- Last mechanical stop of a stage's table, if the limit switch fails.
- Datum: the table's end face, at an M4 threaded hole, 12 deep and open at its inner end.
- The opposing aluminium plate is flat. It must be met when 5 mm remains between plate and table.
- The motor can push with 480 N until it stalls.
- Room round the hole: the table's lower edge is 5.5 from its centre.
- Fitted and removed from the end, with a common hand tool.
- Vacuum of 10⁻⁷ hPa, bake at 120 °C.
- 150 a year.

The whole button is one turned piece: a 7 mm head, 5 mm high, on its own M4 stem. A separate pad and screw would add a joint that traps air. Stainless 303 turns freely and needs no coating. It contains sulphur, which I accept on so small a surface.

The head seats on the table, so the push goes through its shoulder and not through the thread. After the edge chamfer and the screwdriver slot, about 23 mm² of the end face is left. That gives 480 / 23 = 21 MPa on the aluminium plate, too little to dent it.

The slot is 1.2 × 1 mm and runs across the head, open at both ends. A 3 mm neck under the head gives the threading tool room to run out, and lets the shoulder sit flat. The stem is 6 mm long, half the hole's depth.

The part in FreeCAD (millimetres):

```python
"""Stop button."""

import FreeCAD as App
import Part
from FreeCAD import Vector

EDGE = 0.4  # chamfer of outside edges
TRAVEL, OVERRUN = 120, 4
END_OF_RUN = TRAVEL / 2 + OVERRUN
BASE_L = 226
BASE_END = BASE_L / 2
STOP_D, STOP_STEM, STOP_NECK_D, STOP_NECK_L = 7, 6, 3, 1.6
DRIVER_SLOT_W, DRIVER_SLOT_H = 1.2, 1
TABLE_L = 88
STOP_H = BASE_END - TABLE_L / 2 - END_OF_RUN


def section(points):
    """The half section of a round piece, from (radius, z) corners."""
    corners = [Vector(r, 0, z) for r, z in points]
    return Part.Face(Part.makePolygon(corners + corners[:1]))


def driver_slot(length):
    """The room of a screwdriver slot under z = 0."""
    return Part.makeBox(length, DRIVER_SLOT_W, DRIVER_SLOT_H,
                        Vector(-length / 2, -DRIVER_SLOT_W / 2, -DRIVER_SLOT_H))


button = section([
    (0, -STOP_STEM),
    (STOP_NECK_D / 2, -STOP_STEM),
    (2, 0.5 - STOP_STEM),
    (2, -STOP_NECK_L),
    (STOP_NECK_D / 2, -STOP_NECK_L),
    (STOP_NECK_D / 2, 0),
    (STOP_D / 2, 0),
    (STOP_D / 2, STOP_H - EDGE),
    (STOP_D / 2 - EDGE, STOP_H),
    (0, STOP_H),
]).revolve(Vector(0, 0, 0), Vector(0, 0, 1), 360)

# the slot runs out past the rim at both ends
button = button.cut(driver_slot(STOP_D + 2).translated(Vector(0, 0, STOP_H)))

result = button
Part.show(result)
```
